A beam is needed to hold a microscope's probe plate above a moving stage, steady to well below a micrometre. 10 a year.

Datum: middle of the underside; x sideways, y to the rear, z up.

- Two granite pillars, 620 mm apart between bolts, support it from x = ±213 to ±375 and y = -50 to 50. They stand on a granite base.
- M12 bolts at x = ±310, y = 0, with washers 35 mm across and 5 mm thick, reach 120 mm down to the base and 20 mm into it.
- Probe plate: 260 x 160 mm, upright against the front at y = -50, z = 0 to 160. M6 screws at x = ±107, z = 25 and 135.
- Cover hangers: M6 from below at x = ±195, y = -25.
- The base uses M6 bushes, 12 mm across and 19 mm long; the same may serve here.
- Load: about 70 N from plate and probe, plus customers' instruments.
- Transport at 0 to 40 °C.

Base and pillars are granite, so the beam is too. An aluminium one would grow 17 µm/m per K more than the base: over 620 mm and 20 K that is 0.2 mm, and the bolted joints would slip in transport.

The middle is 160 mm high, to back the whole probe plate. With 426 mm of free span, 70 N bends it by about 0.1 µm: 70 x 426³ / (48 x 50,000 x 25.2 million).

At the ends the top drops to shoulders at 105 mm. The bolts are then 250 mm long instead of 305. The shoulders' inside corners have 15 mm radius, to suit a diamond cutter.

The back slopes from z = 55 up to a crest 45 mm deep. This takes off stone where nothing is bolted, and still leaves the washers a full seat.

Bores for the bushes are 20 mm deep, so the bushes sit 0.5 mm below the surface and parts seat on stone. Two more are in the crest. Underside and front are lapped.

CAD program (OpenSCAD, mm):

```openscad
// Bridge.

$fn = 96;

EPS = 0.01;
CLEAR = 14; // M12
INSERT = [12, 19]; // M6: diameter, length
INSERT_SINK = 0.5; // as much again is left under each for the epoxy
INSERT_DEPTH = INSERT[1] + 2 * INSERT_SINK;
GLUE = 0.1; // bond line
BASE_W = 750;
BRIDGE_D = 100;
BRIDGE_T = 160;
BRIDGE_Y = 155;
BOLT_X = 310;
KNEE = 55;
SHOULDER = 105;
SHOULDER_X = [240, 340];
SHOULDER_R = 15;
CREST_X = 212;
CREST_D = 45;
CREST_INSERTS = [for (x = [-160, 160]) [x, (CREST_D - BRIDGE_D) / 2]];
HANGERS = [for (s = [1, -1]) [s * 195, 130]]; // for the cover; y is from the middle of the stage's travel, as is BRIDGE_Y
PLATE_SCREWS = [for (x = [-107, 107], y = [-55, 55]) [x, y]];

// An outline from its right half.
function mirrored(half) =
    concat(half, [for (i = [len(half) - 1 : -1 : 0]) [-half[i][0], half[i][1]]]);

HANGER_INSERTS = [for (p = HANGERS) [p[0], p[1] - BRIDGE_Y]];

// Holes down from z = 0.
module drilled(points, d, depth) {
    for (p = points)
        translate([p[0], p[1], -depth])
            cylinder(d = d, h = depth + EPS);
}

module insert_seats(points) {
    drilled(points, INSERT[0] + 2 * GLUE, INSERT_DEPTH);
}

module outline() {
    // rounds only the inner corners, where the crest meets the shoulders
    offset(r = -SHOULDER_R) offset(delta = SHOULDER_R)
        polygon(mirrored([
            [BASE_W / 2, 0],
            [BASE_W / 2, KNEE],
            [SHOULDER_X[1], SHOULDER],
            [SHOULDER_X[0], SHOULDER],
            [CREST_X, BRIDGE_T]
        ]));
}

// The slope of the back, from the knee to the crest.
module back_cut() {
    run = (BRIDGE_D - CREST_D) / (BRIDGE_T - KNEE) * EPS;
    rotate([90, 0, 90])
        linear_extrude(BASE_W + 2 * EPS, center = true)
            polygon([
                [BRIDGE_D / 2 + run, KNEE - EPS],
                [BRIDGE_D / 2 + run, BRIDGE_T + EPS],
                [CREST_D - BRIDGE_D / 2 - run, BRIDGE_T + EPS]
            ]);
}

difference() {
    rotate([90, 0, 0])
        linear_extrude(BRIDGE_D, center = true)
            outline();

    back_cut();

    translate([0, 0, SHOULDER])
        drilled([[-BOLT_X, 0], [BOLT_X, 0]], CLEAR, SHOULDER + EPS);

    // front
    translate([0, -BRIDGE_D / 2, BRIDGE_T / 2])
        rotate([90, 0, 0])
            insert_seats(PLATE_SCREWS);

    // crest
    translate([0, 0, BRIDGE_T])
        insert_seats(CREST_INSERTS);

    // underside
    mirror([0, 0, 1])
        insert_seats(HANGER_INSERTS);
}
```
